Design the upright skin of a low indoor vehicle. Heights are from the floor, in mm. It runs from the base at 36 to a cover's underside at 274, and follows the cover's edge: 680 x 450, ends R750, corners R80.

Front centre: openings 38 x 17 at 256.5, 35 x 15 at 213.5 and 118 x 80 at 107; two M3 studs 20 apart at 196. Rear centre: a 260 x 126 hatch at 195 and a 20 mm socket at 95. Eight M18 sensors at 110: 114 either side of each end's middle, and 35° round each corner. Both sides: a 50 mm recess at 142, 190 behind the middle. Right side: a 3 mm bumper lead at 40, 190 ahead, already in place when the skin is lowered on. Lights, 8 high, show round every corner at 172.5, from 152 off the middle line to the straight side.

One strip of 1.5 mm DC01, about 2.1 m long, makes the whole skin. All openings are laser-cut while it is flat, then it is rolled to the outline. That leaves a single butt weld, placed at the middle of the straight right side, where no opening is near and grinding is easy. Four separate panels would mean four visible seams.

Openings get only the play they need: 18.6 mm for the M18 sensors, 0.5 mm round the flush hatch, 20.2 mm for the socket. The light slots are cut right round the corners and end in full radii.

The bumper's lead is already there when the skin comes down, so its 6 mm slot is open at the bottom edge and ends at 43 mm, just above the lead. Mild cold-rolled sheet rolls, welds and paints well, and indoors it needs no more than paint.

The part in FreeCAD (millimetres):

```python
"""Wall."""

import math

import FreeCAD as App
import Part
from FreeCAD import Vector

SIDES = (-1, 1)  # left, right; also front, rear
CORNERS = [(-1, -1), (-1, 1), (1, -1), (1, 1)]
LENGTH, WIDTH, HEIGHT = 680, 450, 350
END_R, CORNER_R = 750, 80
ROLL_FLAT = 2.5  # straight between two rolled radii
WALL_T, SHOULDER_T, SHOULDER_Z = 1.5, 2, 276
SEAM = 0.2  # root gap of the butt weld that closes a rolled band, on the right side
LIDAR_WINDOW, LIDAR_WINDOW_Z = (38, 17), 256.5
DOCK_WINDOW, DOCK_WINDOW_Z = (35, 15), 213.5
DOCK_STUD_PITCH, DOCK_STUD_Z = 20, 196
CHARGE_WINDOW, CHARGE_Z = (118, 80), 107
LIGHT_Z, LIGHT_SLOT_H, LIGHT_END_Y = 172.5, 8, 152
SENSOR_D, SENSOR_Z, SENSOR_Y, SENSOR_SPLAY = 18, 110, 114, 35  # the rear face repeats the front
STOP_X = 190
STOP_Z = 142
CUP_D = 50
SOCKET_HOLE, SOCKET_Z = 20.2, 95  # manual charging socket in the rear wall
HATCH = (260, 126)
HATCH_Z = 195
HATCH_GAP = 0.5
LEAD_X, LEAD_Z, LEAD_WAY = -190, 40, 6  # the bumper's lead, on the right side, and the width of its slot
BASE_Z, BASE_T = 30, 6
FLOOR = BASE_Z + BASE_T
UP = Vector(0, 0, 1)


def bore(d, z0, z1, plane, at=(0, 0)):
    tool = Part.makeCylinder(d / 2, z1 - z0, Vector(at[0], at[1], z0))
    return tool.transformed(plane.toMatrix())


def pocket(length, width, z0, z1, plane=App.Placement(), at=(0, 0), r=0):
    tool = Part.makeBox(length, width, z1 - z0, Vector(at[0] - length / 2, at[1] - width / 2, z0))
    if r:
        tool = tool.makeFillet(r, [e for e in tool.Edges if e.BoundBox.ZLength > 1])
    return tool.transformed(plane.toMatrix())


def corner_of(length, width, end_r, corner_r):
    """Half the angle that a bowed end spans, in radians, and the centre of the corner beside it."""
    angle = math.asin((width / 2 - corner_r) / math.hypot(end_r - corner_r, ROLL_FLAT)) - math.atan(ROLL_FLAT / (end_r - corner_r))
    return angle, Vector(length / 2 - end_r + (end_r - corner_r) * math.cos(angle) - ROLL_FLAT * math.sin(angle), width / 2 - corner_r, 0)


ANGLE, CORNER = corner_of(LENGTH, WIDTH, END_R, CORNER_R)
END_CENTRE = Vector(LENGTH / 2 - END_R, 0, 0)


def plan(out=0):
    """Straight sides, bowed ends and round corners, grown by out."""
    way = Vector(math.cos(ANGLE), math.sin(ANGLE), 0)
    middle = (ANGLE + math.pi / 2) / 2
    bow_end = END_CENTRE + way * (END_R + out)
    corner_start = CORNER + way * (CORNER_R + out)
    corner_middle = CORNER + Vector(math.cos(middle), math.sin(middle), 0) * (CORNER_R + out)
    corner_end = CORNER + Vector(0, CORNER_R + out, 0)
    edges = []
    for side in SIDES:
        # half of the outline, from one bowed end to the start of the other
        a, b, c, d = [Vector(side * p.x, side * p.y, 0) for p in (bow_end, corner_start, corner_middle, corner_end)]
        e, f, g, h = [Vector(-p.x, p.y, 0) for p in (a, b, c, d)]
        edges += [
            Part.Arc(Vector(a.x, -a.y, 0), Vector(side * (LENGTH / 2 + out), 0, 0), a).toShape(),
            Part.LineSegment(a, b).toShape(),
            Part.Arc(b, c, d).toShape(),
            Part.LineSegment(d, h).toShape(),
            Part.Arc(h, g, f).toShape(),
            Part.LineSegment(f, e).toShape(),
        ]
    return Part.Face(Part.Wire(edges))


def band(inner, outer, z0, z1):
    solids = [plan(out).extrude(UP * (z1 - z0)) for out in (outer, inner)]
    return solids[0].cut(solids[1]).translated(UP * z0)


def facing(at, way):
    """A plane at a point, looking along way, with its y upright."""
    return App.Placement(at, App.Rotation(UP.cross(way), UP, way))


def on_wall(centre, radius, degrees, z, sx=1, sy=1):
    """A plane on the outside of the wall, looking outward, with its y upright."""
    way = Vector(math.cos(math.radians(degrees)), math.sin(math.radians(degrees)), 0)
    at = centre + way * radius
    return facing(Vector(sx * at.x, sy * at.y, z), Vector(sx * way.x, sy * way.y, 0))


def on_end(y, z, sx=1, sy=1):
    return on_wall(END_CENTRE, END_R, math.degrees(math.asin(y / END_R)), z, sx, sy)


def round_corner(z0, z1, sx=1, sy=1):
    """The stretch of wall that a corner light takes."""
    end = on_end(LIGHT_END_Y, 0)
    outside, inside = end.multVec(Vector(0, 0, 10)), end.multVec(Vector(0, 0, -20))
    corners = [(outside.x, outside.y), (outside.x, WIDTH), (CORNER.x, WIDTH), (CORNER.x, CORNER.y + 40), (inside.x, inside.y)]
    points = [Vector(sx * x, sy * y, z0) for x, y in corners]
    return Part.Face(Part.makePolygon(points + points[:1])).extrude(UP * (z1 - z0))


FRONT = on_end(0, 0, -1)
SENSOR_PLANES = ([on_end(SENSOR_Y, SENSOR_Z, *corner) for corner in CORNERS]
                 + [on_wall(CORNER, CORNER_R, SENSOR_SPLAY, SENSOR_Z, *corner) for corner in CORNERS])
STOP_PLANES = [facing(Vector(STOP_X, side * WIDTH / 2, STOP_Z), Vector(0, side, 0)) for side in SIDES]
DOCK_STUD_AT = [(side * DOCK_STUD_PITCH / 2, DOCK_STUD_Z) for side in SIDES]
SOCKET_PLANE = on_end(0, SOCKET_Z)
LEAD_PLANE = facing(Vector(LEAD_X, WIDTH / 2, 0), Vector(0, 1, 0))

cuts = [
    pocket(SEAM, 20, 0, HEIGHT, at=(0, WIDTH / 2)),
    pocket(*LIDAR_WINDOW, -10, 1, FRONT, (0, LIDAR_WINDOW_Z), 1),
    pocket(*DOCK_WINDOW, -10, 1, FRONT, (0, DOCK_WINDOW_Z), 1),
    pocket(*CHARGE_WINDOW, -10, 1, FRONT, (0, CHARGE_Z), 3),
]
for at in DOCK_STUD_AT:
    cuts.append(bore(3, -10, 1, FRONT, at))
for place in SENSOR_PLANES:
    cuts.append(bore(SENSOR_D + 0.6, -10, 1, place))
for place in STOP_PLANES:
    cuts.append(bore(CUP_D, -10, 1, place))
cuts.append(bore(SOCKET_HOLE, -10, 1, SOCKET_PLANE))
cuts.append(pocket(HATCH[0] + 2 * HATCH_GAP, HATCH[1] + 2 * HATCH_GAP, -20, 1, on_end(0, HATCH_Z), r=4 + HATCH_GAP))
cuts.append(pocket(LEAD_WAY, 2 * (LEAD_Z - FLOOR) + LEAD_WAY, -10, 1, LEAD_PLANE, (0, FLOOR), 1))
for corner in CORNERS:
    cuts.append(round_corner(LIGHT_Z - LIGHT_SLOT_H / 2, LIGHT_Z + LIGHT_SLOT_H / 2, *corner))
    cuts.append(bore(LIGHT_SLOT_H, -10, 1, on_end(LIGHT_END_Y, LIGHT_Z, *corner)))
    cuts.append(bore(LIGHT_SLOT_H, -10, 1, on_wall(CORNER, CORNER_R, 90, LIGHT_Z, *corner)))

wall = band(-WALL_T, 0, FLOOR, SHOULDER_Z - SHOULDER_T)
for tool in cuts:
    wall = wall.cut(tool)

result = wall.removeSplitter()
Part.show(result)
```
